Four of these hold a shelf with a laser scanner above a robot's deck, 1.1 kg together, and 480 are needed a year. With the deck's top as datum, the shelf's underside is 189 mm up; deck and shelf are both 6.35 mm plate with 6.6 mm holes on the same upright line, M6 × 16 screws come from below and from above, and there is room for 30 mm across. Rough paving shakes the shelf sideways at up to 5 g, and the scanner's picture must not blur; the place is inside the shell and dry.

Strength is no issue here; stiffness and square ends are. At 5 g the shelf pushes with 54 N, or 13.5 N a post. I take aluminium 6061 bar of 15.875 mm, a stock size whose outside needs no turning. With both ends held square by the plates, each post gives 13.5 × 189³ / (12 × 69,000 × 3,118) = 0.04 mm, which the scanner won't notice.

The bar is sawn, then faced at both ends to 189 mm. The faces set the shelf's height and keep it level, so they matter more than anything else on the piece. A 0.5 mm chamfer breaks each rim.

Each end has an M6 thread 14 mm deep. The screws enter by 16 - 6.35 = 9.7 mm, so they never bottom. Nearly 5 mm of metal remains round the thread, and the end face seats well outside the 6.6 mm hole in the plate. Dry inside the shell, it needs no coating.

The model, in CadQuery:

```python
"""Scanner post."""

import cadquery as cq

PITCH = {3: 0.5, 4: 0.7, 5: 0.8, 6: 1.0}
POST_THREAD = 14
STAND_D = 15.875
STAND_L = 189


def core_depth(d, depth):
    """How deep a blind hole is drilled for a thread of this depth."""
    return depth + 2 * PITCH[d]


body = cq.Workplane("XY").circle(STAND_D / 2).extrude(STAND_L).faces("<Z or >Z").chamfer(0.5)

for end in (">Z", "<Z"):
    body = body.faces(end).workplane().hole(6 - PITCH[6], core_depth(6, POST_THREAD))
    body = body.faces(end).workplane().hole(6, POST_THREAD)

result = body
```
